Four arm roots, each 4 mm thick, meet under the deck of a small quadcopter and have to be clamped from below. The roots fill the area within about 25 mm of the centre across and 16 mm fore and aft. A loose spine, also 4 mm thick, locks them together and has to be held up too: a bar 10 mm across and 14 mm fore and aft at the centre, with a head at each side, 8.5 to 13.5 mm out and 8.8 mm fore and aft. M2 screws with 3.8 mm heads come up at (±21.2, ±12.65), (±12.75, ±12.65) and (±17.8, 0), measured from the centre. The four at (±12.75, ±12.65) run on through the deck and help to carry the circuit boards, under nylon nuts. The two at (±12.75, 12.65) also pass through a loose nylon spacer each, 2.5 mm long, under their board. Full thrust of 4.8 N at each motor, 53 mm outside the clamp, levers the inner end of the arm down with about 25 N near the screw at 12.75. The underside faces grass and grit, and dealers take the piece off to change an arm. Mass is critical. We need 300 a year.

The piece only has to hold the roots and the spine up against the deck, so it can be thin and small. I rout it from 1.5 mm phenolic laminate. The 25 N bears on the ring under one screw head, 7.5 mm² round a 2.2 mm hole, which is 3.3 MPa.

The outline follows the roots. It reaches out to the four corner screws, where the arms leave, and draws in to 21.4 mm at the waist and 14.3 mm on the centreline, where there is little to clamp. An 8 x 13 mm window in the middle removes material that no root rests on. It leaves the spine's bar a ledge of 1 mm at each side and 0.5 mm at each end, and the spine's heads rest in full.

All ten holes are plain clearance holes. With the threads above, the ten screws come out from below and the plate comes away. The four that carry the boards leave their nylon nuts and the two spacers loose above the deck, and the dealer has to hold these in place when the screws go back.

The model, in FreeCAD:

```python
"""Bottom plate."""

import FreeCAD as App
import Part
from FreeCAD import Vector
from math import acos, sin, tan

BOTTOM_T = 1.5
M2_CLEAR = 2.2
STACK = 25.5
STACK_Y = 25.4
POST_X, POST_Y = 21.2, STACK_Y - STACK / 2
SEAM_X = 17.8
SIDES = (1, -1)
MID_POSTS = [(s * POST_X, e * POST_Y) for s in SIDES for e in SIDES]
INNER_STUDS = [(s * STACK / 2, e * POST_Y) for s in SIDES for e in SIDES]
SEAM_SCREWS = [(s * SEAM_X, 0) for s in SIDES]
WAIST = [(25.2, POST_Y, 4), (19.4, 0, 20), (25.2, -POST_Y, 4)]
BOTTOM_EDGE = [(0, 14, 30), (23, 17.4, 3), *WAIST, (23, -17.4, 3), (0, -14, 30)]
BAY_WINDOW_R = 3
WAIST_WINDOW = (8, 13)


def outline(corners):
    """A face within (x, y, radius) corners."""
    bends = []
    for before, (x, y, radius), after in zip(corners[-1:] + corners[:-1], corners, corners[1:] + corners[:1]):
        tip = Vector(x, y, 0)
        a = (Vector(before[0], before[1], 0) - tip).normalize()
        b = (Vector(after[0], after[1], 0) - tip).normalize()
        half = acos(max(-1, a.dot(b))) / 2
        run = radius / tan(half)
        bends.append((tip + a * run, tip + (a + b).normalize() * (radius / sin(half) - radius), tip + b * run))
    edges = []
    for (start, middle, end), following in zip(bends, bends[1:] + bends[:1]):
        edges.append(Part.Arc(start, middle, end).toShape())
        edges.append(Part.LineSegment(end, following[0]).toShape())
    return Part.Face(Part.Wire(edges))


def both_sides(half):
    """The corners of a symmetric outline, from those of its +x half."""
    return half + [(-x, y, r) for x, y, r in half[::-1] if x]


plate = outline(both_sides(BOTTOM_EDGE)).extrude(Vector(0, 0, BOTTOM_T))

width, height = WAIST_WINDOW
window = outline(both_sides([(width / 2, height / 2, BAY_WINDOW_R), (width / 2, -height / 2, BAY_WINDOW_R)]))
plate = plate.cut(window.extrude(Vector(0, 0, BOTTOM_T)))

for x, y in MID_POSTS + INNER_STUDS + SEAM_SCREWS:
    plate = plate.cut(Part.makeCylinder(M2_CLEAR / 2, BOTTOM_T + 2, Vector(x, y, -1)))

result = plate
Part.show(result)
```
